- A cantilever arm along which a pipetting head slides.
- Datum: centre line of its rail, where the arm meets the saddle behind it; distances run forward.
- Saddle: three M6 screws at heights 0 and ±35, 10 mm behind the rail face.
- Rail: 15 wide, 420 long, M4 at 60, 180, 300 and 420.
- Bumpers: M4 at 32.3 and 445.7, height -13.5. Sensor: M3 at 57, height 22.
- Lead screw brackets: on a surface at height -50, M4 pairs at 48 and 436, 4 and 16 behind the rail face.
- Cable chain: two M3 at 280, height +50, 6 and 14 behind.
- Load: 120 N up at 452, 84 mm out from the rail face; the carriage is then at 407. Cones 278 mm below may shift sideways by at most 0.3 mm.
- Quantity: 300 a year.

Bending is harmless: 120 N x 452 mm on a 20 x 100 mm section gives 1.6 MPa and about 0.03 mm of rise. Twist decides the thickness, because the load hangs beside the arm. At 20 mm thick, 11.3 N m over 407 mm turns it 0.00076 rad, and the cones move 0.21 mm. At 15 mm they would move 0.47 mm.

The arm is a solid 6061 bar, sawn slightly too long, with the rail face milled flat and the rear end milled square to it, to 480 mm, then drilled and anodised. A sawn end would not do against the saddle: 0.1 mm out of square across its 20 mm swings the arm's front by 2.4 mm. It ends 34 mm beyond the front bumper, with room for the bracket below. The saddle's screws go straight into the rear end, 18 mm deep, spread over 70 mm of height to resist the lift. With 20 mm of thickness, they sit in the middle of the bar.

CAD program (FreeCAD, mm):

```python
"""Y arm. The brief's datum lies at x = 84, y = 580, z = 556; forward is -y, up is +z, and behind the rail face is +x."""

import FreeCAD as App
import Part
from FreeCAD import Vector

RAIL_H15, CARRIAGE_L, BUMPER_D, BUMPER_OFF = 28, 61.4, 10, 13.5
BEAM_Y = 620
BEAM_Z = 556
BEAM_H = 100
BEAM_TOP = BEAM_Z + BEAM_H / 2
BEAM_LOW = BEAM_Z - BEAM_H / 2
Y_ENDS = (125, 467)
Y_RAIL_Y, Y_RAIL_L, Y_TRUCK = 340, 420, 45
SADDLE_T, ARM_X, ARM_T, ARM_FRONT = 12, 84, 20, 100
SADDLE_Y = BEAM_Y - RAIL_H15 - SADDLE_T
SCREW_BACK = 10
Y_DRIVE = (548, 60, 160)
Y_SENSOR = (523, BEAM_Z + 22)
CHAIN_HOLES = (-4, 4)
CHAIN_X = ARM_X + ARM_T / 2
Y_CHAIN = (290, 33, 4.5)
UP = Vector(0, 0, 1)
DOWN = Vector(0, 0, -1)
LEFT = Vector(-1, 0, 0)
BACK = Vector(0, 1, 0)


def row(pitch, count, at=0):
    return [at + pitch * (k - (count - 1) / 2) for k in range(count)]


def on_x(x, points):
    return [(x, a, b) for a, b in points]


def on_y(y, points):
    return [(a, y, b) for a, b in points]


def rail_screws(length, at, pitch=60):
    """Every second hole of a profile rail, counted from both ends."""
    holes = row(pitch, int((length - 12) // pitch) + 1, at)
    return [v for k, v in enumerate(holes) if min(k, len(holes) - 1 - k) % 2 == 0]


def bumpers(ends, offset):
    return [end + offset + s * (CARRIAGE_L + BUMPER_D) / 2 for end, s in zip(ends, (-1, 1))]


def block(x0, x1, y0, y1, z0, z1):
    return Part.makeBox(x1 - x0, y1 - y0, z1 - z0, Vector(x0, y0, z0))


def drill(points, out, d, depth):
    return [Part.makeCylinder(d / 2, depth, Vector(*p), out * -1) for p in points]


Y_RAIL_SCREWS = [(y, BEAM_Z) for y in rail_screws(Y_RAIL_L, Y_RAIL_Y)]
Y_BUMPERS = [(y, BEAM_Z - BUMPER_OFF) for y in bumpers(Y_ENDS, Y_TRUCK)]
ARM_BOLTS = [(ARM_X + ARM_T / 2, z) for z in row(35, 3, BEAM_Z)]
BRACKET_HOLES = [(-6, 16), (6, 16)]  # across the screw, so that a key passes it, and along it from the motor's face


def bracket_screws(drive, line):
    """Along and across a beam's underside: the screws of its motor and tail brackets."""
    return [(end - w, line + u) for end in drive[::2] for u, w in BRACKET_HOLES]


arm = block(ARM_X, ARM_X + ARM_T, ARM_FRONT, SADDLE_Y, BEAM_LOW, BEAM_TOP)
holes = drill(on_x(ARM_X, Y_RAIL_SCREWS + Y_BUMPERS), LEFT, 4, 10)
holes += drill(on_x(ARM_X, [Y_SENSOR]), LEFT, 3, 8)
holes += drill(on_y(SADDLE_Y, ARM_BOLTS), BACK, 6, 18)
holes += drill([(x, y, BEAM_LOW) for y, x in bracket_screws(Y_DRIVE, ARM_X + SCREW_BACK)], DOWN, 4, 10)
holes += drill([(CHAIN_X + v, Y_CHAIN[0] + 10, BEAM_TOP) for v in CHAIN_HOLES], UP, 3, 9)

result = arm.cut(holes)
Part.show(result)
```
